The left drive wheel of a floor robot hangs on a swinging arm, which also has to house its gears; 50,000 are needed a year. Take the axle as origin, x toward the motor shaft, y downward at right angles to it, and z outboard from the motor's mounting face. With the wheel up, x rises by 21° from level.

- The axle runs in a sintered bronze bush of 8 × 11 × 6 mm, and its outer end in a smaller one in the lid, at z 12.5 to 15.5.
- Gears up to 21.7 mm across turn on 2 mm pins at x 14.4, 27.9 and 39.4, and one of 22.4 mm on the axle, all between z 2.3 and 12.2; a lid closes them in.
- The motor, 24.4 mm across with two M3 holes 17 mm apart, sits inboard at x 49.9.
- The 65 mm wheel fills z −17 to −1; its outboard side is hollow, 37 mm across, down to z −7.
- A 3 mm pivot pin at (51.6, 34.3) runs between ears at z −25.5 and 3.5.
- A spring pulls with 8 N at (52.1, −17.2), z 6.
- With the wheel up, the lid's screw boss at (3, −15.6) rests under the roof of the wheel's well; after a drop of 26° the one at (38, 15.6) lands on a stop.

The tyre takes up to 14 N, the axle 0.6 N m. Dust and hair are everywhere.

Gear centres, bush and pivot must hold their places in one piece under load, so the case is moulded in nylon with 30 % glass.

A 2 mm floor carries the motor on one side and the gears on the other, within 1.8 mm walls. The bush housing reaches into the hollow wheel to z −6.7, which brings the bush nearer the load. The tyre's 14 N at z −9 put 14 × 23 / 15 = 21.5 N on the bush, or 0.45 MPa on 8 × 6 mm. At 0.6 N m the tread's push of 18 N and the 59 N on the axle gear's teeth bring that to 72 N at most, or 1.5 MPa, which sintered bronze bears easily.

The wheel's load lies inboard of the case and tries to twist the arm. The pivot tube is therefore 28.4 mm long and fills the gap between the ears but for 0.3 mm at each end; at the outer end a rib stands 0.1 mm above the tube and leaves 0.2 mm. A box 16 mm deep with 1.6 mm walls ties it to the case.

The pivot's bore of 3.1 mm is straight for almost 12 mm at the outer end, to keep the wheel square. Beyond that it has draft for the core pin. Four bosses outside the wall take the lid's screws.

The model, in CadQuery:

```python
"""Left gear case."""

from math import acos, atan2, cos, degrees, hypot, pi, radians, sin, tan
import cadquery as cq

WALL = 2.0
THIN_WALL = 1.6
DRAFT, CASE_DRAFT, SHUT_OFF = 0.6, 1.2, 3.0
FILLET = WALL / 2
THIN_FILLET = THIN_WALL / 2
CORNER_REACH = 4.0  # what stands lower than this is a step, not a wall
PRESS = 0.99  # a steel pin's hole in plastic, as a share of the pin
SMALL_PILOT = 1.75
SMALL_BOSS = 4.8
WHEEL_D = 65.0
AXLE_Y = -1.5
AXLE_Z = WHEEL_D / 2
PIVOT = (-62.0, 19.0)
PIVOT_D = 3.0
ARM_X, ARM_RISE, ARM_R_OUT, ARM_DEPTH = 112.5, 21.0, 14.0, 12.5
PIVOT_EARS = ((84.0, 87.0), (116.0, 119.0))
PIVOT_BORE, PIVOT_LAND = PIVOT_D + 0.1, 12.0  # the arm's bore is straight so far from the outer ear, which keeps the wheel square against the spring, and drafted beyond
WHEEL_STAGES = ((0.6, 36, 12), (0.5, 42, 12), (0.5, 34, 12), (0.5, 28, 14))  # module, wheel, pinion, from the axle on
GEAR_X = [sum(m * (a + b) / 2 for m, a, b in WHEEL_STAGES[:k]) for k in range(5)]
GEAR_PIN_D = 2.0
THRUST_LAND, GATE_GROOVE = 0.8, (2.0, 0.6)  # a gear's hub bears on a land round its pin, and its gate's vestige runs free in a groove outside that: width and depth
PIN_FOOT = 0.8
LID_SCREWS = [(x, 15.6 * s) for x in (3.0, 38.0) for s in (1, -1)]
LID_BOSS = 5.4
WHEEL_MOTOR_D = 24.4
WHEEL_MOTOR_HOLES = (17.0, 3.0, 0.5)
BUSH_L = 6.0
SPRING_PEG = (-44.0, 67.2)
PEG_L = 9.6
WHEEL_SHAFT = (2.0, 6.4)  # the motor's shaft and the boss round it


def band(*circles, z=0):
    """The outline that a band takes round circles (x, y, r), given counter-clockwise."""
    normals = [atan2(b[1] - a[1], b[0] - a[0]) - acos((a[2] - b[2]) / hypot(b[0] - a[0], b[1] - a[1])) for a, b in zip(circles, circles[1:] + circles[:1])]
    on = lambda c, t: (c[0] + c[2] * cos(t), c[1] + c[2] * sin(t))
    outline = cq.Workplane("XY", origin=(0, 0, z)).moveTo(*on(circles[0], normals[-1]))
    for k, c in enumerate(circles):
        start, end = normals[k - 1], normals[k]
        outline = outline.threePointArc(on(c, start + (end - start) % (2 * pi) / 2), on(c, end))
        if k < len(circles) - 1:
            outline = outline.lineTo(*on(circles[k + 1], end))
    return outline.close()


def post(x, y, d, z0, z1, draft=DRAFT):
    """A round post, true to size at z0; its side leans in by the draft (out, if that is negative)."""
    height = abs(z1 - z0)
    cone = cq.Solid.makeCone(d / 2, d / 2 - height * tan(radians(draft)), height, cq.Vector(x, y, z0), cq.Vector(0, 0, 1 if z1 > z0 else -1))
    return cq.Workplane(obj=cone)


def hole(x, y, d, z0, z1):
    return cq.Workplane("XY", origin=(x, y, z0)).circle(d / 2).extrude(z1 - z0)


def is_inside_corner(part, edge):
    """Whether two walls meet at the edge in a sharp inside corner. Low steps and ledges don't count."""
    middle = edge.positionAt(0.5)
    faces = edge.ancestors(part, "Face").Faces()
    if len(faces) != 2:
        return False
    normals = [f.normalAt(middle) for f in faces]
    if not 45 < degrees(normals[0].getAngle(normals[1])) < 150:
        return False

    def runs_on(face, own, other):
        way = (other - own * other.dot(own)).normalized()
        return all(face.distance(cq.Vertex.makeVertex(*(middle + way * far).toTuple())) < far / 20 for far in (CORNER_REACH / 4, CORNER_REACH))

    return all(map(runs_on, faces, normals, normals[::-1]))


def arm_plan(more=0, z=0):
    return band((0, 0, ARM_R_OUT + more), (GEAR_X[4] + 1.5, -8.4, 5 + more), (GEAR_X[4] + 1.5, 8.4, 5 + more), z=z)


# The inner face of a wheel's gear case: x toward the motor, z outboard.
arm_plane = cq.Plane((ARM_X, AXLE_Y, AXLE_Z), (0, -cos(radians(ARM_RISE)), sin(radians(ARM_RISE))), (1, 0, 0))
in_plane = lambda y, z: arm_plane.toLocalCoords(cq.Vector(ARM_X, y, z)).toTuple()[:2]

pivot, peg, motor = in_plane(*PIVOT), in_plane(*SPRING_PEG), (GEAR_X[4], 0)
land = PIVOT_EARS[1][0] - ARM_X - PIVOT_LAND
neck = lambda less: band((*pivot, 3.5 - less), *((motor[0] + 0.7 + s * 6.3, 16.0, 2.6 - less) for s in (-1, 1)))

case = (
    hole(*motor, WHEEL_MOTOR_D + 1, 0, WALL)
    .union(band((*motor, 12.6), (*pivot, 4.6)).extrude(WALL))
    .union(band((*motor, 9), (*peg, 3.4)).extrude(WALL))
)

# a box from the pivot's tube to the case takes the side loads on the wheel
case = case.union(neck(0).extrude(-16, taper=DRAFT))
case = case.cut(neck(THIN_WALL).extrude(-17, taper=-DRAFT).cut(post(*pivot, 7.2, 0, -17)))

# the case's wall, with screw bosses that stand outside it
case = case.union(arm_plan().extrude(ARM_DEPTH, taper=DRAFT))
for x, y in LID_SCREWS:
    inward = y - 4 if y > 0 else y + 4
    case = case.union(band((x, y, LID_BOSS / 2), (x, inward, LID_BOSS / 2)).extrude(ARM_DEPTH, taper=CASE_DRAFT))

# the rib, the pivot's tube and the spring's peg
case = (
    case.union(band((GEAR_X[4] + 1, 11, 0.9), (pivot[0], pivot[1] - 3, 0.9), z=WALL).extrude(1.3, taper=DRAFT))
    .union(post(*pivot, 7.4, WALL, PIVOT_EARS[1][0] - ARM_X - 0.3))
    .union(post(*pivot, 7.6, 0, PIVOT_EARS[0][1] - ARM_X + 0.3))
    .union(post(*peg, SMALL_BOSS, WALL, PEG_L))
)

# the axle's boss, with a fillet round its root
floor = cq.Workplane("XY").rect(20, 20).extrude(1)
boss = floor.union(post(0, 0, 14.8, 0, -6.7, CASE_DRAFT)).edges("%CIRCLE").edges(">Z").fillet(FILLET).cut(floor)
case = case.union(boss)

# the room for the gears, with round corners at its floor
room = arm_plan(-1.8, WALL).extrude(ARM_DEPTH + 1 - WALL, taper=-DRAFT).faces("<Z").edges().fillet(THIN_FILLET)
case = case.cut(room)

case = (
    case.cut(hole(0, 0, 10.93, WALL - BUSH_L, 3))
    .cut(post(0, 0, 9, WALL - BUSH_L, -8, -CASE_DRAFT))
    .cut(hole(*motor, WHEEL_SHAFT[1] + 0.2, -1, 3))
    .cut(hole(*peg, SMALL_PILOT, WALL, PEG_L + 1))
)

# the motor's screws, with a flat seat for each head, through the fillet of the wall
for s in (1, -1):
    y = s * WHEEL_MOTOR_HOLES[0] / 2
    case = case.cut(hole(motor[0], y, WHEEL_MOTOR_HOLES[1] + 0.3, -1, WALL))
    case = case.cut(post(motor[0], y, WHEEL_MOTOR_HOLES[1] + 2.8, WALL, WALL + FILLET, -SHUT_OFF))

for x in GEAR_X[1:4]:
    case = case.cut(hole(x, 0, GEAR_PIN_D * PRESS, PIN_FOOT, 3))

# the gate's groove, round the land of a gear's pin
width, depth = GATE_GROOVE
middle = GEAR_PIN_D + 2 * THRUST_LAND + width
groove = post(GEAR_X[2], 0, middle + width, WALL, WALL - depth, SHUT_OFF).cut(post(GEAR_X[2], 0, middle - width, WALL, WALL - depth, -SHUT_OFF))
case = case.cut(groove)

# a pilot hole from the lid's side, and a core from the other
for x, y in LID_SCREWS:
    case = case.cut(hole(x, y, SMALL_PILOT, ARM_DEPTH - 5.5, ARM_DEPTH + 1))
    case = case.cut(post(x, y, 2.6, -1, ARM_DEPTH - 7, CASE_DRAFT))

case = case.cut(hole(*pivot, PIVOT_BORE, land, 5)).cut(post(*pivot, PIVOT_BORE, land, -27, -DRAFT))

# the inside corners at the motor's end
body = case.val()
result = case.edges().filter(lambda e: e.positionAt(0.5).x > motor[0] - 7 and is_inside_corner(body, e)).fillet(THIN_FILLET)
```
